Please design the fixed pivot for a brake pawl in a hand chain hoist. Each hoist has two, so 8,000 a year. The pin stands on a 6 mm steel plate with a 10 mm hole and must never come loose. Heights are from the plate's outer face.

- Pawl: 4 mm thick, bore 10.2 mm, underside at 18.4 mm. It rocks through about 12 degrees and has to come off for service.
- Pawl spring: a coil of 1.2 mm wire, 15.2 mm inside and 17.6 mm outside, between 10.5 and 16.9 mm. It needs support from below and a guide inside. One end runs down into the plate 15 mm from the pin's axis.
- Room: a sheet cover is at 25.8 mm. Behind the plate the load chain passes 7.5 mm away. At one of the two pins the edge of the chain guide also stands there, 1.3 mm behind the plate and 8.8 mm from the pin's axis.

The pawl pushes sideways with up to 600 N. The space is dry and closed, with some lining dust.

The pin is a stack of steps, each with one neighbour. A foot, 19 mm across and 10.3 mm high, stands on the plate and carries the spring's coil, yet stays well inside the spring's end at 15 mm. A 14 mm body guides the coil with about 0.6 mm of room all round, so the coil can tighten as it winds. The body's top, at 18.4 mm, is the pawl's seat.

The pawl turns on a 10 mm journal. A circlip in a 9.6 mm groove holds it with 0.2 mm of play and comes off for service. The pin ends at 24.9 mm, under the cover.

The shank fills the plate's hole and is riveted over behind it to a head 13 mm across and 1.5 mm thick, far from the chain. The head reaches 0.2 mm past the chain guide's edge, but passes 2.3 mm beside it, so it must not be spread much wider. This can't unscrew. Even without help from the foot, the shank bends to only 600 N x 20.4 mm / 96.7 mm³ = 127 MPa. So soft C10C will do, and it rivets without cracking. The pin is turned from bar and zinc plated.

The model, in CadQuery:

```python
"""Pawl pin."""

import cadquery as cq

PLATE_IN, PLATE_T = 21, 6  # the plates stand this far from the load chain's plane
PLATE_OUT = PLATE_IN + PLATE_T
NEEDLE_W = 12
NEEDLE_Z = 23
FLANGE_T = 6
LINING_T = 3
RATCHET_T = 4.8
PAWL_T = 4
PAWL_PIN_D, PAWL_PIN_BODY, PAWL_PIN_FOOT, PAWL_PIN_HEAD, PAWL_GROOVE = 10, 14, 19, 1.5, 9.6  # the spring sits on the foot; DIN 471 10 x 1
PAWL_WIRE = 1.2
DISC_Z = NEEDLE_Z + NEEDLE_W + 1
RATCHET_Z = DISC_Z + FLANGE_T + LINING_T
PAWL_Z = RATCHET_Z + (RATCHET_T - PAWL_T) / 2
PAWL_SPRING_Z = PAWL_Z - 7.3

foot, seat = PAWL_SPRING_Z - PAWL_WIRE / 2 - 0.2 - PLATE_OUT, PAWL_Z - PLATE_OUT
clip = seat + PAWL_T + 0.2
end = -PLATE_T - PAWL_PIN_HEAD  # riveted over behind the plate

# the corners of the section: (diameter, z)
section = [
    (0, end), (PAWL_PIN_BODY - 1, end), (PAWL_PIN_BODY - 1, -PLATE_T), (PAWL_PIN_D - 0.05, -PLATE_T),
    (PAWL_PIN_D - 0.05, 0), (PAWL_PIN_FOOT, 0), (PAWL_PIN_FOOT, foot), (PAWL_PIN_BODY, foot),
    (PAWL_PIN_BODY, seat), (PAWL_PIN_D, seat), (PAWL_PIN_D, clip), (PAWL_GROOVE, clip),
    (PAWL_GROOVE, clip + 1.1), (PAWL_PIN_D, clip + 1.1), (PAWL_PIN_D, clip + 2.3), (0, clip + 2.3),
]

result = (
    cq.Workplane("XZ")
    .polyline([(d / 2, z) for d, z in section])
    .close()
    .revolve(360, (0, 0), (0, 1))
    .faces(">Z")
    .edges("%CIRCLE")
    .chamfer(0.4)
)
```
